This part joins the socket of an above-knee prosthetic leg to the knee, so that a prosthetist can tilt the socket and set the toe-out. Heights are measured up from the centre of the knee's dome.

- Below: a dome of 24 mm radius, 36 mm across. On it stands a pyramid, 16 mm square at its top at 33.5 mm, corners turned to Ø20.5, flanks undercut by 8°.
- Four M8 × 16 set screws, 90° apart, press square on the flanks at 27 mm.
- Tilt: 7° in any direction.
- Above: a ring with an M36 × 1.5 internal thread from 32 to 43.5 mm, then Ø36.4 up to a ceiling at 50.5 mm.
- Two opposed screws with 3.9 mm dogs lock the turn at 47 mm. The ring has eight threads for them, 45° apart; steps of 10° or finer.
- Loads: 1,200 N down, 140 Nm bending, 50 Nm twist.
- Sweat and rain; 200 a year.

Lock screws dent soft metal and sweat attacks plain steel, so this is stainless 420, turned, milled and then hardened and tempered. Seat and bore come from one chucking.

The seat is a narrow ring of 24 mm radius, from Ø30 to Ø32.8. The cavity is Ø30 because at 7° the pyramid's corner swings out to about 14 mm from the centre.

At that tilt a screw's tip moves out by 27 mm × sin 7° = 3.3 mm. A boss at each screw lengthens the threaded hole to 11 mm, where the plain Ø48 skirt would give 9. The opposite screw goes in as far, and there the boss doesn't help: the thread begins 8 mm from the upright pyramid's flank, so about 16 − 8 − 3.3 = 4.7 mm of the screw stay engaged. That is enough: tightened to the usual 15 Nm, a screw presses with 15 Nm / (0.2 × 8 mm) = 9.4 kN, and the bending adds at most 140 Nm / 27 mm = 5.2 kN. Together, 14.6 kN shear these threads, some 53 mm², with about 275 MPa; the screw and hardened 420 both bear over 550 MPa in shear.

Above the thread stands a crown with ten slots, 4 mm wide. Ten slots against eight threads give steps of 9°, and an even number lets both opposed dogs enter.

The weakest ring is the Ø33.8 relief under the thread: 140 Nm / 1,438 mm³ = 97 MPa.

The crown's teeth are stressed more. They are 4.9 mm thick, since the bore narrows to Ø24 above the pyramid, and taper inward from 6.6 to 3.5 mm wide; their section modulus is about 17 mm³ both ways. 50 Nm put 1,630 N on each dog, 2.5 mm above the slot's floor: 1,630 N × 2.5 mm / 17 mm³ = 240 MPa. Hardened 420, tempered low, yields at over 1,000 MPa.

The lock screws set that bore. A lock screw's shoulder bears on the edges of its slot and bends two teeth inward. At 7 Nm, which a hand soon gives an M6 screw, it presses each with about 2,900 N: 2,900 N × 2.5 mm / 17 mm³ = 426 MPa, or some 670 MPa with the twist added. With Ø30 up to the top the teeth would be 1.9 mm thick and have 3.6 mm³: 2,000 MPa, and they would break. The dogs hold the twist by their shape, so 1 Nm and threadlocker are enough for the lock screws, and 7 Nm by mistake doesn't break the teeth.

The model, in build123d:

```python
"""Upper receiver."""

import math
from collections import namedtuple
from build123d import *

PITCH = {2.5: 0.45, 3: 0.5, 4: 0.7, 5: 0.8, 6: 1, 8: 1.25}
POINT = math.tan(math.radians(20))
Bore = namedtuple("Bore", "at along d depth kind through lead pitch cone point", defaults=("drill", False, 0, None, 90, POINT))
Groove = namedtuple("Groove", "d z0 z1")
Thread = namedtuple("Thread", "d pitch z0 z1")


def polar(r, degrees):
    return r * math.cos(math.radians(degrees)), r * math.sin(math.radians(degrees))


DOME_R = 24
PYRAMID_TOP = 16
PYRAMID_TALL = 12
PYRAMID_TAPER = 8
PYRAMID_ROOT = 21.5
PYRAMID_END = PYRAMID_ROOT + PYRAMID_TALL


def dome_z(r):
    return math.sqrt(DOME_R**2 - r**2)


def dome_r(z):
    return dome_z(z)


RECEIVER_D, RECEIVER_FOOT, RECEIVER_SHOULDER, CAVITY_D = 48, 17.5, 31.5, 30
SET_SCREW_D = 8
SET_SCREW_TIP_Z = 27
SET_SCREW_TIP_R = PYRAMID_TOP / 2 - (PYRAMID_END - SET_SCREW_TIP_Z) * math.tan(math.radians(PYRAMID_TAPER))
SET_SCREW_TURNS = (-90, 0, 90, 180)
SET_SCREW_WAYS = [(*polar(-math.cos(math.radians(PYRAMID_TAPER)), a), math.sin(math.radians(PYRAMID_TAPER))) for a in SET_SCREW_TURNS]
SET_SCREW_TIPS = [(*polar(SET_SCREW_TIP_R, a), SET_SCREW_TIP_Z) for a in SET_SCREW_TURNS]
RECEIVER_SKIRT = [(RECEIVER_D / 2 - 3, RECEIVER_FOOT), (RECEIVER_D / 2, RECEIVER_FOOT + 2), (RECEIVER_D / 2, RECEIVER_SHOULDER - 0.5)]
RECEIVER_SEAT = [(dome_r(RECEIVER_FOOT), RECEIVER_FOOT), (CAVITY_D / 2, dome_z(CAVITY_D / 2), DOME_R)]
CONNECTOR = Thread(36, 1.5, 34.5, 44)  # standard threaded connector M36 x 1.5
CONNECTOR_RELIEF = Groove(33.8, RECEIVER_SHOULDER, CONNECTOR.z0)
CROWN_D, CROWN_TOP, CROWN_SLOTS, CROWN_SLOT, CROWN_SLOT_DEEP = CONNECTOR_RELIEF.d, 49, 10, 4, 4.5  # a slotted crown above the thread takes the ring's lock screws
SCREW_BOSS_WIDE, SCREW_BOSS_REACH, SCREW_BOSS_BLEND = 13, 19, 3.2  # the upper receiver has a boss at each set screw; its face lies so far from the screw's tip
UPPER_RECEIVER_HOLES = [Bore(tuple(Vector(tip) - Vector(way) * SCREW_BOSS_REACH), way, SET_SCREW_D, 13, "tap", True, 0.8) for tip, way in zip(SET_SCREW_TIPS, SET_SCREW_WAYS)]
SCREW_BOSS_FACE = [(SET_SCREW_TIP_R + SCREW_BOSS_REACH / math.cos(math.radians(PYRAMID_TAPER)) + (z - SET_SCREW_TIP_Z) * math.tan(math.radians(PYRAMID_TAPER)), z) for z in (RECEIVER_FOOT + 1.5, RECEIVER_SHOULDER - 1.7)]
UPPER_RECEIVER_OUT = [RECEIVER_SKIRT[0], *SCREW_BOSS_FACE, (RECEIVER_D / 2 - 0.5, RECEIVER_SHOULDER), (CONNECTOR.d / 2, RECEIVER_SHOULDER), (CONNECTOR.d / 2, CONNECTOR.z1 - 0.7), (CROWN_D / 2, CONNECTOR.z1),
                      (CROWN_D / 2, CROWN_TOP - 0.3), (CROWN_D / 2 - 0.3, CROWN_TOP)]
CAVITY_END, CROWN_BORE = 36, 24  # the bore narrows above the pyramid, so that the crown's teeth are thick enough for the lock screws' push
UPPER_RECEIVER_IN = [*RECEIVER_SEAT, (CAVITY_D / 2, CAVITY_END - 1), (CROWN_BORE / 2, CAVITY_END + 0.5), (CROWN_BORE / 2, CROWN_TOP)]
LOCK_TURNS = (-90, 90)
FRONT_VIEW = Plane.XZ


def joined(arcs):
    """A face bounded by arcs (start, middle or None, end) and the straight lines between them."""
    edges = []
    for (a, m, b), (after, _, _) in zip(arcs, arcs[1:] + arcs[:1]):
        if m is not None and (a - b).length > 1e-5:
            edges.append(Edge.make_three_point_arc(a, m, b))
        if (after - b).length > 1e-5:
            edges.append(Edge.make_line(b, after))
    face = Face(Wire(edges))
    return face if face.normal_at().Z > 0 else -face


def outline(corners):
    """A face from corners (u, v) or (u, v, radius)."""
    points, arcs = [Vector(*c[:2]) for c in corners], []
    for k, (p, corner) in enumerate(zip(points, corners)):
        if len(corner) < 3 or not corner[2]:
            arcs.append((p, None, p))
            continue
        back, ahead = (points[k - 1] - p).normalized(), (points[(k + 1) % len(points)] - p).normalized()
        half, r = math.acos(back.dot(ahead)) / 2, corner[2]
        arcs.append((p + back * (r / math.tan(half)), p + (back + ahead).normalized() * (r / math.sin(half) - r), p + ahead * (r / math.tan(half))))
    return joined(arcs)


def belt(circles):
    """The outline round circles (u, v, r) listed anticlockwise; a negative r is a hollow curve."""
    ways = []
    for (u, v, r), (u2, v2, r2) in zip(circles, circles[1:] + circles[:1]):
        ways.append(math.atan2(v2 - v, u2 - u) - math.acos(max(-1, min(1, round((r - r2) / math.hypot(u2 - u, v2 - v), 12)))))
    arcs = []
    for (u, v, r), start, end in zip(circles, ways[-1:] + ways[:-1], ways):
        sweep = (end - start) % math.tau if r > 0 else -((start - end) % math.tau)
        arcs.append(tuple(Vector(u + r * math.cos(a), v + r * math.sin(a)) for a in (start, start + sweep / 2, end)))
    return joined(arcs)


def half_section(out, bore=()):
    """Half of a turned piece from its outside and its bore, both as rising (r, z); a third number is the radius of an arc that ends there, negative if it is hollow."""
    def run(points):
        edges = []
        for a, b in zip(points, points[1:]):
            p, q = Vector(*a[:2]), Vector(*b[:2])
            if len(b) > 2:
                sag = b[2] - math.copysign(math.sqrt(b[2] ** 2 - (q - p).length ** 2 / 4), b[2])
                edges.append(Edge.make_three_point_arc(p, (p + q) / 2 + Vector(q.Y - p.Y, p.X - q.X).normalized() * sag, q))
            elif (q - p).length > 1e-6:
                edges.append(Edge.make_line(p, q))
        return edges

    bore = list(bore) or [(0, out[0][1])]
    if bore[-1][1] < out[-1][1]:
        bore.append((0, out[-1][1]))
    return FRONT_VIEW * Face(Wire(run([bore[0], *out]) + run([*bore, out[-1][:2]])))


def pitch_of(hole):
    return hole.pitch or PITCH[hole.d]


def pilot_of(hole):
    """Diameter and full depth of the drill that goes first."""
    if hole.kind == "tap":
        return round(hole.d - pitch_of(hole), 2), hole.depth + 2 * pitch_of(hole)
    return (round(hole.d - 0.2, 1), hole.depth + 0.8) if hole.kind == "ream" else (hole.d, hole.depth)


def cut_holes(holes):
    """Takes the holes out of the piece that is being built."""
    for hole in holes:
        r, (pilot, drilled) = hole.d / 2, pilot_of(hole)
        wall = [(r + hole.lead, 0), (r, hole.lead / math.tan(math.radians(hole.cone / 2)))] if hole.lead else [(r, 0)]
        wall.append((r, hole.depth))
        if hole.through or hole.kind == "bore":
            wall.append((0, hole.depth))
        else:
            wall += [(pilot / 2, hole.depth), (pilot / 2, drilled)] * (hole.kind != "drill") + [(0, drilled + pilot / 2 * hole.point)]
        add(Plane(hole.at, z_dir=hole.along) * Solid.revolve(FRONT_VIEW * outline([(0, 0), *wall]), 360, Axis.Z), mode=Mode.SUBTRACT)


def cut_grooves(*grooves):
    for d, z0, z1 in grooves:
        revolve(FRONT_VIEW * outline([(d / 2, z0), (d, z0), (d, z1), (d / 2, z1)]), Axis.Z, mode=Mode.SUBTRACT)


def receiver_plan():
    """The skirt with its four bosses, which run out past their turned faces."""
    half, blend = SCREW_BOSS_WIDE / 2, SCREW_BOSS_BLEND
    root, end = math.sqrt((RECEIVER_D / 2 + blend) ** 2 - (half + blend) ** 2), SCREW_BOSS_FACE[1][0] + 1
    boss = [(root, -half - blend, -blend), (end, 1 - half, 1), (end, half - 1, 1), (root, half + blend, -blend), (0, 0, RECEIVER_D / 2)]
    return belt([(*tuple(Vector(x, y).rotate(Axis.Z, turn))[:2], r) for turn in SET_SCREW_TURNS for x, y, r in boss])


with BuildPart() as receiver:
    revolve(half_section(UPPER_RECEIVER_OUT, UPPER_RECEIVER_IN), Axis.Z)
    cut_grooves(CONNECTOR_RELIEF)
    extrude(receiver_plan(), amount=CROWN_TOP + 1, mode=Mode.INTERSECT)
    with BuildSketch(Plane.XY.offset(CROWN_TOP)):
        with PolarLocations(CAVITY_D / 2, CROWN_SLOTS, LOCK_TURNS[0]):
            Rectangle(2 * CROWN_SLOT, CROWN_SLOT)
    extrude(amount=-CROWN_SLOT_DEEP, mode=Mode.SUBTRACT)
    cut_holes(UPPER_RECEIVER_HOLES)

result = receiver.part
```
